The drop-down side board of a farm carrier's bed is a frame of 20 x 40 mm steel tube with a 1.5 mm panel on its inner face, 21.5 mm thick in all and 214 mm high. At its rear end the tubes are open, and a corner post stands 11 mm beyond them. This part closes that end against water and dirt and narrows the gap, so that leaves and fingers do not get in. The board swings past the post about a lengthwise axis and needs at least 2 mm to it. It is knocked by crates, and it stands in rain. 240 a year, two on a machine.

The board's end is 21.5 x 214 mm, and one plate over all of it closes both tubes and covers the panel's edge. The thickness comes from the gap. Of the 11 mm to the post, 8 mm of plate leaves 3, which is enough to swing with a coated surface on each side. A thin cap would close the tubes too, but leave a slot of nearly 10 mm.

The plate is S235, laser-cut and welded to the ends of the tubes, and powder coated with the board. At 8 mm it takes knocks from crates without denting, and weighs 0.29 kg. The two corners on the board's outer face are rounded to 2 mm, because hands and clothes pass there. The inner corners stay square, to lie flush with the panel.

CAD program (build123d, mm):

```python
"""Rear end plate. The sketch's x runs outward from the carrier's middle, and its y up from the ground; the thickness lies half on each side of z = 0."""

from build123d import *

TUBE_H = 20
BED_X = 380
BED_TOP = 570
BOARD_BOTTOM = 356
PANEL_T = 1.5
END_PLATE_T = 8
BOARD_T = TUBE_H + PANEL_T


def outline(points):
    """A polygon through (x, y), or (x, y, corner radius)."""
    with BuildSketch() as sketch:
        with BuildLine():
            Polyline(*[p[:2] for p in points], close=True)
        make_face()
        for x, y, r in (p for p in points if len(p) == 3):
            fillet(sketch.vertices().sort_by_distance((x, y, 0))[0], r)
    return sketch.sketch


inner = BED_X - BOARD_T
with BuildPart() as plate:
    extrude(outline([(inner, BOARD_BOTTOM), (BED_X, BOARD_BOTTOM, 2), (BED_X, BED_TOP, 2), (inner, BED_TOP)]), END_PLATE_T / 2, both=True)

result = plate.part
```
